This is the foremost member of an ATV's front guard. It crosses the nose, passes under both headlights and rises to the wing tips. 1,500 a year.

Positions are (out, back, up) in mm from a datum on the vehicle's middle plane. Both sides are alike, and each point lies on this part's axis unless said otherwise.
- The axis crosses the middle plane within 2 mm of the datum.
- 32 mm struts join from below at (138, 25, 10).
- 38 mm brow tubes rise from (169, 30, 12).
- A 32 mm lower hoop joins from below at (411, 122, -2).
- Each end lands on a 38 mm brow tube whose axis passes (547, 206, 220).
- The joining tubes run straight to this part from corners off its axis: the struts from (84, 16, -93), the lower hoop from (374, 134, -134), and the brow tubes from (270, 90, 182), both down to their foot and out to this part's end.
- Lamp lenses, 290 to 470 out and 60 to 150 up, stay uncovered from the front.
- Load: 2,700 N rearward at the middle, held by the struts.
- Mud, salt and pressure washing. All joints are closed by welding.

The struts hold this part 276 mm apart, so the push bends it by 2,700 x 276 / 4 = 186 N·m. S235 welded tube of 38 x 1.5 has a section modulus of 1,510 mm³, which gives 123 MPa against a yield of 235.

To pass under the lenses and still reach the wing tips, the axis makes a shallow V at the nose, dips below each lamp and turns up at the elbow. That takes seven bends. All have an 80 mm centre-line radius, so one die makes them on a CNC bender.

Both ends are coped with a 38 mm hole saw to sit on the brow tubes. The blank is cut square 7 mm short of the brow tube's axis, where its bore meets that tube, so the ears keep their wall.

Six 4 mm vents sit under the tubes that join it and let hot air escape from the closing welds. Three 5 mm drains, at the nose and both cheeks, let out water. They lean 15° back, out of the spray.

The model, in OpenSCAD:

```openscad
// Main tube. The origin is the brief's datum; X points down, Y to the vehicle's left and Z forward.

$fn = 96;

MAIN_D = 38; // main tube and brow tubes
WALL = 1.5;
TUBE_BEND_R = 80; // on the centre line
SAW_RUN = 45; // of the hole saw, to either side of a saddle
VENT_D = 4; // one under each saddle
DRAIN_D = 5; // one at each low point of the frame
DRAIN_LEAN = 15; // from straight down toward the back, out of the spray
NOSE = [0, 0, 0]; // main tube, from its middle outward
DIP = [256, 46, 18];
CHEEK = [390, 110, -15];
ELBOW = [518, 182, 62];
TIP = [547, 206, 220];
SHOULDER = [270, 90, 182]; // brow tube
KNEE = [84, 16, -93]; // strut
JAW = [374, 134, -134]; // lower hoop
STRUT_AT = 140; // main tube, from its middle
BROW_AT = 172;
LOWER_HOOP_AT = 437;
DRAINS_AT = [-400, 0, 400]; // from the middle: under the cheeks and the nose
LEFT = 1;
RIGHT = -1;
BEND_STEP = 2; // degrees per facet along a bend
eps = 0.01;

function spot(corner, side = LEFT) = [-corner[2], side * corner[0], -corner[1]];

function way(start, end) = (end - start) / norm(end - start);

function both_sides(half) = concat(
    [for (i = [len(half) - 1 : -1 : 0]) if (half[i].y != 0) [half[i].x, -half[i].y, half[i].z]],
    half
);

// v turned about a unit axis through the origin
function turned(v, axis, angle) =
    v * cos(angle) + cross(axis, v) * sin(angle) + axis * (axis * v) * (1 - cos(angle));

// A coped end is cut square where its bore meets the other tube, so that its ears keep their wall.
bore_d = MAIN_D - 2 * WALL;
trim = round(sqrt(pow(MAIN_D / 2, 2) - pow(bore_d / 2, 2)));
end = spot(TIP) + way(spot(TIP), spot(ELBOW)) * trim;
corners = both_sides([spot(NOSE), spot(DIP), spot(CHEEK), spot(ELBOW), end]);
last = len(corners) - 1;

// Centre line: straight i runs from corner i to the next, bend i rounds corner i.
function along(i) = way(corners[i], corners[i + 1]);
function turn(i) = i == 0 || i == last ? 0 : acos(along(i - 1) * along(i));
function setback(i) = TUBE_BEND_R * tan(turn(i) / 2);
function bend_start(i) = corners[i] - along(i - 1) * setback(i);
function bend_end(i) = corners[i] + along(i) * setback(i);
function bend_axis(i) = way([0, 0, 0], cross(along(i - 1), along(i)));
function bend_centre(i) = bend_start(i) + cross(bend_axis(i), along(i - 1)) * TUBE_BEND_R;
function bend_length(i) = TUBE_BEND_R * turn(i) * PI / 180;
function straight_length(i) = norm(bend_start(i + 1) - bend_end(i));

function on_bend(i, angle) =
    let (centre = bend_centre(i))
    centre + turned(bend_start(i) - centre, bend_axis(i), angle);

function walk(distance, i = 0) =
    let (past_bend = distance - bend_length(i), past_straight = past_bend - straight_length(i))
    past_bend < 0 ? on_bend(i, turn(i) + past_bend / TUBE_BEND_R * 180 / PI)
    : past_straight < 0 ? bend_end(i) + along(i) * past_bend
    : walk(past_straight, i + 1);

path_length = [for (i = [0 : last - 1]) bend_length(i) + straight_length(i)]
    * [for (i = [0 : last - 1]) 1];

function landing(distance) = walk(path_length / 2 + distance);

// The point of the centre line that is nearest to p
function nearest(p) =
    let (
        feet = [
            for (i = [0 : last - 1])
                bend_end(i) + along(i) * max(0, min(straight_length(i), (p - bend_end(i)) * along(i))),
            for (i = [1 : last - 1])
                let (
                    centre = bend_centre(i),
                    arm = way(centre, bend_start(i)),
                    angle = atan2((p - centre) * along(i - 1), (p - centre) * arm)
                )
                on_bend(i, max(0, min(turn(i), angle)))
        ],
        gaps = [for (foot = feet) norm(p - foot)],
        least = min(gaps)
    )
    [for (i = [0 : len(feet) - 1]) if (gaps[i] == least) feet[i]][0];

// Where a line from start to the centre line meets the tube, and the tube's normal there.
function meeting(start, foot) =
    let (below = nearest(start), gap = norm(start - below) - MAIN_D / 2)
    gap < 1e-6 ? [start, way(below, start)]
    : meeting(start + way(start, foot) * gap, foot);

// Across the tube on straight i, carried round the bends without twist
function x_dir(i) = i == 0 ? bend_axis(1) : turned(x_dir(i - 1), bend_axis(i), turn(i));

function ring(centre, i, d) =
    let (x = x_dir(i), y = cross(along(i), x))
    [for (j = [0 : $fn - 1]) centre + d / 2 * (x * cos(360 * j / $fn) + y * sin(360 * j / $fn))];

// Round bar along the centre line, longer by over at both ends
module swept(d, over = 0) {
    rings = [
        ring(corners[0] - along(0) * over, 0, d),
        for (i = [1 : last - 1])
            let (
                first = ring(bend_start(i), i - 1, d),
                centre = bend_centre(i),
                axis = bend_axis(i),
                angle = turn(i),
                steps = ceil(angle / BEND_STEP)
            )
            for (s = [0 : steps])
                [for (p = first) centre + turned(p - centre, axis, angle * s / steps)],
        ring(corners[last] + along(last - 1) * over, last - 1, d)
    ];
    n = $fn;
    top = (len(rings) - 1) * n;
    sides = [
        for (k = [0 : len(rings) - 2], j = [0 : n - 1])
            let (a = k * n + j, b = k * n + (j + 1) % n)
            each [[a, a + n, b + n], [a, b + n, b]]
    ];
    caps = [
        [for (j = [0 : n - 1]) j],
        [for (j = [n - 1 : -1 : 0]) top + j]
    ];
    polyhedron(points = [for (r = rings) each r], faces = concat(sides, caps), convexity = 10);
}

module rod(d, length, start, dir) {
    translate(start)
        rotate([0, acos(dir.z), atan2(dir.y, dir.x)])
            cylinder(d = d, h = length);
}

difference() {
    swept(MAIN_D);
    swept(bore_d, eps);

    // drains
    down = [cos(DRAIN_LEAN), 0, -sin(DRAIN_LEAN)];
    for (at = DRAINS_AT)
        rod(DRAIN_D, 4 * WALL, landing(at) + down * (MAIN_D / 2 + WALL), -down);

    for (side = [LEFT, RIGHT]) {
        // saddle on the brow tube
        tip = spot(TIP, side);
        brow = way(spot(SHOULDER, side), tip);
        rod(MAIN_D, 2 * SAW_RUN, tip - brow * SAW_RUN, brow);

        // vents under the tubes that sit on this one
        for (tube = [[JAW, LOWER_HOOP_AT], [SHOULDER, BROW_AT], [KNEE, STRUT_AT]]) {
            hit = meeting(spot(tube[0], side), landing(side * tube[1]));
            point = hit[0];
            normal = hit[1];
            rod(VENT_D, 4 * WALL, point + normal * (2 * WALL), -normal);
        }
    }
}
```
